Please enclose a steering gear and carry its motor. Origin: kingpin axis on the module plate's top face; x points to the pinion.

Gear: 111 mm over the teeth, 15 to 25 mm high, with a 30 mm neck up to 35 mm. A lip seal 30 × 40 × 4 runs on the neck. Pinion: 30 mm over the teeth, at x = 67.5. Its gearbox stands on your part, face at 35 mm: pilot 38.1 mm, flange 57 mm square with 5 mm corners, four M5 screws on a 47.14 mm square, one corner toward the kingpin.

The plate has M5 threads at (52, ±42) and (91, ±23.5), and 4 mm pins, 6 mm proud, at (68, ±35). An 8 mm stop pin at x = −41.5 must reach down to 19 mm and take 630 N.

Peak steering torque is 26 N·m. Grease stays in, rain stays out. 80 a year.

What matters most is the distance between gear and pinion. The bore for the gearbox pilot and the 4.05 mm dowel holes are therefore milled in one set-up, from a block of 6061-T6. A casting would need those same cuts, plus a pattern for only 80 a year.

In plan the case is two arcs joined by tangents. The 64 mm arc leaves a 6 mm wall round a 116 mm gear room, 2.5 mm clear of the teeth. The 40 mm arc carries the flange's corners, which reach 38 mm. The pinion's room is only 54 mm across, so three of the gearbox threads lie in solid metal beside it.

The roof is 8 mm thick. It holds the stop pin over that length, and the fourth gearbox thread passes through it above the gear. A 40 mm seat, 4 mm deep and chamfered, takes the lip seal. The underside is flat, for a bed of sealant. The gearbox's flange needs a bed of it too, round the pilot, and so does the fourth screw, under its head and on its thread, which opens into the gear room.

CAD program (CadQuery, mm):

```python
"""Gear case. Heights are above the floor: the module plate's top face, the brief's zero, lies at z = 230."""

import math
import cadquery as cq

PITCH = {3: 0.5, 4: 0.7, 5: 0.8, 6: 1, 10: 1.5}
CLEAR = {3: 3.4, 4: 4.5, 5: 5.5, 6: 6.6, 10: 11}
LEAD_IN = 0.5


def ring(d, count, start=0, centre=(0, 0)):
    """Evenly spaced points on a circle."""
    turns = [math.radians(start + 360 * k / count) for k in range(count)]
    return [(centre[0] + d / 2 * math.cos(a), centre[1] + d / 2 * math.sin(a)) for a in turns]


SPACER_D = 30
SEAL_D, SEAL_W = 40, 4
PLATE_Z, PLATE_T = 222, 8
PLATE_TOP = PLATE_Z + PLATE_T
CASE_ROOF, CASE_TOP = 257, 265
GEAR_MODULE = 1.5
GEAR_TEETH = 72
PINION_TEETH = 18
GEAR_CENTRES = GEAR_MODULE * (GEAR_TEETH + PINION_TEETH) / 2
GEAR_NECK = SPACER_D
STOP_PIN_R = 41.5
STOP_PIN_D = 8
STOP_PIN_AT = (-STOP_PIN_R, 0)
CASE_R, CASE_END_R, CASE_GEAR_ROOM, CASE_PINION_ROOM, CASE_KINGPIN_HOLE = 64, 40, 116, 54, GEAR_NECK + 0.5
CASE_HOLES, CASE_SINK_D, CASE_SINK = [(52, 42), (91, 23.5), (91, -23.5), (52, -42)], 10, 2.5
CASE_DOWELS, DOWEL_D, DOWEL_L, DOWEL_SLIP = [(68, 35), (68, -35)], 4, 12, 4.05
GEARBOX_PILOT = 38.1
GEARBOX_SQUARE = 47.14
GEARBOX_HOLES, GEARBOX_TAP_DEPTH = ring(GEARBOX_SQUARE * math.sqrt(2), 4, 0, (GEAR_CENTRES, 0)), 10


def drilled(d, depth, mouth_d, mouth_depth, plane, at):
    """Blind holes into a face, ending in a 118 degree point, wider at the mouth."""
    point = d / 2 / math.tan(math.radians(59))
    drill = (
        cq.Workplane("XZ")
        .polyline([
            (0, 0),
            (mouth_d / 2, 0),
            (mouth_d / 2, -mouth_depth),
            (d / 2, -mouth_depth),
            (d / 2, -depth),
            (0, -depth - point),
        ])
        .close()
        .revolve(360, (0, 0), (0, 1))
        .val()
    )
    return cq.Workplane(plane).pushPoints(at).eachpoint(lambda loc: drill.moved(loc), True)


def tap_drill(d, depth):
    """Diameter and depth of the hole under a blind thread."""
    return d - PITCH[d], depth + 3 * PITCH[d]


def tapped(d, depth, plane, at):
    return drilled(*tap_drill(d, depth), d, depth, plane, at)


def top(z):
    return cq.Plane((0, 0, z), (1, 0, 0), (0, 0, 1))


def underside(z):
    return cq.Plane((0, 0, z), (1, 0, 0), (0, 0, -1))


def pear(kingpin_r, motor_r, z0, z1):
    """Two arcs, about kingpin and steering motor, and their tangents."""
    lean = (kingpin_r - motor_r) / GEAR_CENTRES
    (mx, my), (kx, ky) = [
        (x + r * lean, r * math.sqrt(1 - lean ** 2)) for x, r in ((GEAR_CENTRES, motor_r), (0, kingpin_r))
    ]
    return (
        cq.Workplane("XY", origin=(0, 0, z0))
        .moveTo(mx, my)
        .lineTo(kx, ky)
        .threePointArc((-kingpin_r, 0), (kx, -ky))
        .lineTo(mx, -my)
        .threePointArc((GEAR_CENTRES + motor_r, 0), (mx, my))
        .close()
        .extrude(z1 - z0)
    )


motor = [(GEAR_CENTRES, 0)]
case = (
    pear(CASE_R, CASE_END_R, PLATE_TOP, CASE_TOP)
    .pushPoints([(0, 0)])
    .circle(CASE_GEAR_ROOM / 2)
    .cutBlind(CASE_ROOF - PLATE_TOP)
    .pushPoints(motor)
    .circle(CASE_PINION_ROOM / 2)
    .cutBlind(CASE_ROOF - PLATE_TOP)
)
case = (
    case.copyWorkplane(cq.Workplane(top(CASE_TOP)))
    .pushPoints([(0, 0)])
    .cboreHole(CASE_KINGPIN_HOLE, SEAL_D, SEAL_W)
    .faces(">Z")
    .edges(cq.selectors.RadiusNthSelector(0))
    .chamfer(LEAD_IN)
)
case = (
    case.copyWorkplane(cq.Workplane(top(CASE_TOP)))
    .pushPoints(motor)
    .hole(GEARBOX_PILOT)
    .cut(tapped(5, GEARBOX_TAP_DEPTH, top(CASE_TOP), GEARBOX_HOLES))
    .pushPoints(CASE_HOLES)
    .cboreHole(CLEAR[5], CASE_SINK_D, CASE_SINK)
    .pushPoints([STOP_PIN_AT])
    .hole(STOP_PIN_D)
    .cut(drilled(DOWEL_D - 0.2, DOWEL_L / 2 + 2, DOWEL_SLIP, DOWEL_L / 2 + 1, underside(PLATE_TOP), CASE_DOWELS))
)

result = case
```
